We need one piece that forms the front half of the runner, the front leg and the arm of a folding chair's side frame; 100,000 a year. Take the front leg's axis at floor level as datum.

The arm's axis is 602 up. It ends against a vertical 6061 post, 24 mm in diameter, whose axis is 446 behind the datum, and is welded there. The runner's axis is 12 up. It butts on to the post's own runner, 24 outside and 21.2 bore, at 223 behind, over a spigot 21 across that reaches 35 into each end.

Rivets of 6 mm cross the front leg fore and aft at heights of 170 and 361. A foam pad for 24 mm tube covers the arm from 78 to 358 behind.

The arm must take 400 N down at its middle. Rain has to drain out. The bending tools are for 24 mm tube at 80 mm centre-line radius.

Two bends in one plane turn a single tube from runner to leg to arm, so the only welds are those at the post and in the runner. It is 6061 tube, 24 x 1.4, to match the post and its runner. It is bent and welded soft, then aged.

With 400 N at the middle of a 446 mm span, taken as simply supported, the arm sees 45 N m and 84 MPa. Yield is 240, so a thicker wall would only add weight.

The arm's end is coped to a 12 mm radius so that it sits round the post and leaves an even line to weld. It is sawn 3 short of the post's axis. The 6.2 rivet holes lie in the straight leg, the lower one 78 above the end of the bend. A 5 mm drain opens under the runner, 100 from its joint and so 65 beyond the spigot's end.

The model, in OpenSCAD:

```openscad
// Arm hoop. Runner, front leg and arm; the arm's end is coped to the post.

$fn = 96;

TUBE_D = 24;
SIDE_WALL = 1.4;
TUBE_R = TUBE_D / 2;
BEND_R = 80;
BEND_STEP = 2;  // degrees per facet along a bend
DEPTH = 446;  // front leg to back post
ARM_Z = 602;
SEAM_Y = DEPTH / 2;  // the bender can't close a frame on itself, so the runner is welded here over a spigot
COPE_SHORT = 3;  // the arm is sawn this far short of the post's axis
VENT_D = 5;
VENT_Y = 100;  // rain leaves by one hole under the runner, this far from the seam
PIVOT_Z = 170;  // lower rivets
LINK_RISE = 191;  // lower rivet to upper rivet
LINK_Z = PIVOT_Z + LINK_RISE;
HOLE_D = 6.2;
SIDE_HOLES = [PIVOT_Z, LINK_Z];

// Stations along the centreline: [y, z, angle turned since the runner]
function bend(z, from) = [
    for (a = [from : BEND_STEP : from + 90])
        [BEND_R - BEND_R * sin(a), z - BEND_R * cos(a), a]
];

hoop_line = concat(
    [[SEAM_Y, TUBE_R, 0]],
    bend(TUBE_R + BEND_R, 0),
    bend(ARM_Z - BEND_R, 90),
    [[DEPTH - COPE_SHORT, ARM_Z, 180]]
);

// Circle of radius r, square to the centreline at station s
function ring(s, r) = [
    for (j = [0 : $fn - 1])
        let (t = 360 * j / $fn)
        [r * cos(t), s[0] - r * sin(t) * sin(s[2]), s[1] - r * sin(t) * cos(s[2])]
];

// The skin runs out along the outside of the tube and back along the bore
module tube(line, r, wall) {
    last = len(line) - 1;
    rings = concat(
        [for (i = [0 : last]) ring(line[i], r)],
        [for (i = [last : -1 : 0]) ring(line[i], r - wall)]
    );
    count = len(rings);

    polyhedron(
        points = [for (c = rings) each c],
        faces = [
            for (i = [0 : count - 1], j = [0 : $fn - 1])
                let (
                    i2 = (i + 1) % count,
                    j2 = (j + 1) % $fn,
                    a = i * $fn + j,
                    b = i * $fn + j2,
                    c = i2 * $fn + j2,
                    d = i2 * $fn + j
                )
                each [[a, b, c], [a, c, d]]
        ],
        convexity = 8
    );
}

module vent() {
    translate([0, SEAM_Y - VENT_Y, 0])
        cylinder(d = VENT_D, h = TUBE_R, center = true);
}

module post() {
    translate([0, DEPTH, ARM_Z])
        cylinder(r = TUBE_R, h = 2 * TUBE_D, center = true);
}

module rivet_holes() {
    for (z = SIDE_HOLES)
        translate([0, 0, z])
            rotate([90, 0, 0])
                cylinder(d = HOLE_D, h = 2 * TUBE_D, center = true);
}

module hoop() {
    difference() {
        tube(hoop_line, TUBE_R, SIDE_WALL);
        vent();
        post();
        rivet_holes();
    }
}

hoop();
```
